The opening of a drone's cargo hatch needs a rim under the skin. This part is its rear left quarter, which meets the others end to end.

- Datum: rear and left edges of the opening, and the skin's outer face, in mm.
- The quarter covers 218 of the rear-to-front length and 178 of the width; corner radius 50. Skin and hatch are 1.6 thick, flush, and gently curved.
- A foam strip, 5 wide and 3 thick, seals the hatch and must be squeezed to 2.
- Latch: 6 mm stud with a 9 mm retainer, 30 ahead of the rear edge and 21 in from the left.
- Its S-spring hangs from two eyes, 18 apart, on a line square to the shortest way from the stud to the opening's rounded edge. The 1.2 wire lies 9.3 deep; 2.9 tapping screws hold it; pull about 25 N.
- The cargo box passes 19 ahead of the rear edge and 28 in from the left, with corners of radius 35.
- 40 a year.

A curved strip with a groove, a hole and two posts is a natural print, and ASA bonds well to an ASA skin.

The rim is 3.2 mm thick. Ten millimetres lie under the skin for the bond, and a lip of 11 reaches into the opening. The groove is 1.9 deep; with the glue line, that leaves the 2 mm the foam needs. Below it 1.3 mm remain.

The latch settles the corner. It sits nearly 15 mm inside the opening's rounded edge, beyond a lip of even width. I therefore fill the inner corner out to a radius of 67, which puts material round the 10 mm hole and still clears the box by almost 4.

Two posts, 7.2 mm thick, bring the spring's eyes to their depth, with 2.3 mm pilot holes for the screws. It prints with the posts up, on supports, in fine layers.

The model, in CadQuery:

```python
"""Rear left rim, in the aircraft's axes: x forward, y to the left, z up from the floor. The opening's rear edge is at x = -142, its left edge at y = 178."""

import math
import cadquery as cq

LINES = [
    (0, 779, 349, -633, 270, 100, 130, 38, 14.5, 7, 3.3),
    (45, 722, 347, -631, 271, 99, 127, 38, 18, 7, 3.3),
    (110, 624, 338, -624, 272, 97, 115, 36, 21, 7, 3.3),
    (200, 499, 328, -600, 274, 88, 88, 32, 23, 6, 3.3),
    (300, 356, 320, -548, 278, 76, 58, 29, 20, 4, 3.3),
    (400, 218, 313, -492, 281, 63, 40, 29, 15, 1.5, 3.3),
    (500, 118, 307, -458, 283, 52, 31, 29, 12, 0.5, 2.6),
    (620, 38, 301, -462, 284, 43, 26, 30, 10, 0, 2.4),
    (800, -72, 294, -518, 287, 35, 22, 30, 8, 0, 2.4),
    (1050, -222, 286, -601, 294, 27, 18, 30, 6.5, 0, 2.4),
    (1300, -371, 278, -685, 301, 20, 14, 30, 5, 0, 2.4),
    (1400, -431, 277, -719, 304, 17, 13, 31, 4.4, 0, 2.4),
    (1450, -472, 279, -738, 306, 14, 11, 33, 3.4, 0, 2.4),
    (1480, -517, 283, -753, 308, 11, 9, 35, 2.4, 0, 2.4),
    (1500, -574, 289, -765, 309, 7, 7, 37, 1.6, 0, 2.4),
]
BODY_SKIN = 1.6
BOND = 0.1  # glue line
SKY = 490
MAIN_HATCH = (-142, 294, -178, 178, 50, 85)
RIM_OUT, RIM_IN, RIM_FLOOR, RIM_CORNER = 10, 11, 1.3, 28  # bonded width, lip, thickness under the groove, extra radius of the corner gussets
GASKET_FROM = 2.5
GASKET_TO = 7.5
BOSS_SUNK = 2.3
GROOVES = {MAIN_HATCH: 1.9}  # it squeezes the foam by a third
LATCH_X = -112
LATCH_Y = 157
LATCH_GRIP = 9
LATCH_WIRE = 1.2
LATCH_EYES = 18
LATCH_DRAW = 0.3
RETAINER_D = 9


def fairing_curves():
    """The rows of both sides, and the second derivatives of the spline through each column."""
    rows = [(-r[0], *r[1:]) for r in LINES[:0:-1]] + LINES
    bend = [[0.0] * len(r) for r in rows]
    for _ in range(40):
        for i, (a, b, c) in enumerate(zip(rows, rows[1:], rows[2:]), 1):
            g, h = b[0] - a[0], c[0] - b[0]
            bend[i] = [(6 * ((r - q) / h - (q - p) / g) - g * m - h * n) / (2 * (g + h)) for p, q, r, m, n in zip(a, b, c, bend[i - 1], bend[i + 1])]
        bend[0], bend[-1] = bend[1], bend[-2]
    return rows, bend


ROWS, BEND = fairing_curves()


def station(y):
    """The row of LINES at any y."""
    i = min(max(sum(r[0] <= y for r in ROWS) - 1, 0), len(ROWS) - 2)
    h = ROWS[i + 1][0] - ROWS[i][0]
    b = (y - ROWS[i][0]) / h
    a = 1 - b
    return [a * p + b * q + ((a**3 - a) * m + (b**3 - b) * n) * h * h / 6 for p, q, m, n in zip(ROWS[i], ROWS[i + 1], BEND[i], BEND[i + 1])][1:]


def contour(y, u):
    """x and z on the section at y. u is 0 at the leading edge, 1 at the trailing edge on top and -1 below."""
    x0, z0, x1, z1, rise, sink, crest, nose, reflex, edge = station(y)
    s, p, t, chord = u * u, crest / 100, rise if u > 0 else sink, x0 - x1
    w = s * (1 - p) / (s * (1 - p) + p * (1 - s))
    q, blunt = 4 * w * (1 - w), nose * p * chord / (2 * t * t * (1 - p))
    half = t * math.copysign(math.sqrt(abs(q * (q + blunt * (1 - q) * (1 - w) ** 2))), q) + s * edge / 2
    return x0 - chord * s, z0 + (z1 - z0) * s - 12 * reflex * s**4 * (1 - s) + math.copysign(1, u) * half


def slopes(y, u):
    """The outward normal (not of unit length), and how x and z change along the span."""
    (xa, za), (xb, zb), (xc, zc), (xd, zd) = contour(y, u + 1e-4), contour(y, u - 1e-4), contour(y + 0.5, u), contour(y - 0.5, u)
    run = math.hypot(xa - xb, za - zb)
    nx, nz, dx, dz = (za - zb) / run, (xb - xa) / run, xc - xd, zc - zd
    return nx, -(nx * dx + nz * dz), nz, dx, dz


def surface(y, u, depth=0.0):
    """The point of the section at y that lies depth under the outer face."""
    x, z = contour(y, u)
    if not depth:
        return x, y, z
    nx, ny, nz, dx, dz = slopes(y, u)
    k = depth / math.hypot(1, ny)
    return x - k * (nx - ny * dx), y, z - k * (nz - ny * dz)


def around(x, y, side, depth=0.0):
    """The u at which the upper (side 1) or lower (-1) face passes x."""
    low, high = 0.0, 1.06
    for _ in range(24):
        u = (low + high) / 2
        low, high = (u, high) if surface(y, side * u, depth)[0] > x else (low, u)
    return side * u


def spot(x, y, side):
    """A place on the outer face, with z along its outward normal and x forward."""
    u = around(x, y, side)
    normal = cq.Vector(*slopes(y, u)[:3]).normalized()
    return cq.Location(cq.Plane(surface(y, u), cq.Vector(1, 0, 0) - normal * normal.x, normal))


def steps(a, b, count):
    return [a + (b - a) * k / count for k in range(count + 1)]


def curve(points):
    return cq.Edge.makeSpline([cq.Vector(*p) for p in points], parameters=[float(k) for k in range(len(points))])


def arc(y, side, depth, front, back, count=20):
    """The face at that depth, from x = front to x = back."""
    start, end = around(front, y, side, depth), around(back, y, side, depth)
    return curve([surface(y, u, depth) for u in steps(start, end, count)])


def between(a, b):
    return cq.Wire.assembleEdges([a, cq.Edge.makeLine(a.endPoint(), b.endPoint()), b, cq.Edge.makeLine(b.startPoint(), a.startPoint())])


def layer(ys, side, outer, inner, front, back, count=20):
    """The solid between two depths under one face, lofted through the sections at ys."""
    return cq.Solid.makeLoft([between(arc(y, side, outer, front, back, count), arc(y, side, inner, front, back, count)) for y in ys])


def opening(shape, inset=0.0, gusset=0.0):
    """The plan of a hatch, drawn in by inset and standing up through the whole aircraft; gusset widens the radii of its rear corners, and of the front ones only where all four are alike."""
    back, front, right, left, back_r, front_r = shape
    return (
        cq.Workplane("XY", origin=((back + front) / 2, (right + left) / 2, 0))
        .rect(front - back - 2 * inset, left - right - 2 * inset)
        .extrude(SKY)
        .edges("|Z").edges("<X")
        .fillet(back_r - inset + gusset)
        .edges("|Z").edges(">X")
        .fillet(front_r - inset + gusset * (front_r == back_r))
    )


def ring(shape, outer, inner, gusset=0.0):
    return opening(shape, outer).cut(opening(shape, inner, gusset))


def under(shape, outer, inner):
    """A layer of the upper face, larger than that hatch."""
    back, front, right, left = shape[:4]
    margin = RIM_OUT + 6
    return layer(steps(right - margin, left + margin, round((left - right) / 22)), 1, outer, inner, front + margin, back - margin, 10)


LATCH = spot(LATCH_X, LATCH_Y, 1) * cq.Location((0, 0, 0), (0, 0, 1), 125)  # x the shortest way to the opening's rounded edge


def rim(shape):
    top, deep = BODY_SKIN + BOND, GROOVES[shape]
    face = sorted(under(shape, 0, top + deep).Faces(), key=lambda f: f.Area())[-2]
    groove = face.intersect(ring(shape, GASKET_FROM - 0.5, GASKET_TO + 0.5).val()).Faces()[0]
    return (
        cq.Workplane(obj=under(shape, top, top + deep + RIM_FLOOR))
        .intersect(ring(shape, -RIM_OUT, RIM_IN, RIM_CORNER))
        .cut(cq.Workplane(obj=groove.thicken(-top - deep)))
    )


SPRING_DEPTH = LATCH_GRIP + LATCH_DRAW
SPRING_EYES = [(0, way * LATCH_EYES / 2) for way in (1, -1)]


def make_rear_left_rim():
    """The left half of the main rim behind its middle."""
    middle = (MAIN_HATCH[0] + MAIN_HATCH[1]) / 2
    quarter = cq.Workplane("XY").box(400, 400, SKY, centered=False).translate((middle - BOND / 2 - 400, BOND / 2, 0))
    retainer = cq.Workplane(cq.Plane(LATCH)).circle(RETAINER_D / 2 + 0.5).extrude(10, both=True)

    # the spring's posts
    foot = cq.Plane(LATCH * cq.Location((0, 0, LATCH_WIRE / 2 - SPRING_DEPTH)))
    posts = cq.Workplane(foot).pushPoints(SPRING_EYES).circle(3.6).extrude(SPRING_DEPTH - LATCH_WIRE / 2 - BODY_SKIN - BOND - BOSS_SUNK)
    holes = cq.Workplane(foot).pushPoints(SPRING_EYES).circle(1.15).extrude(6.1)

    return rim(MAIN_HATCH).intersect(quarter).cut(retainer).union(posts).cut(holes)


result = make_rear_left_rim()
```
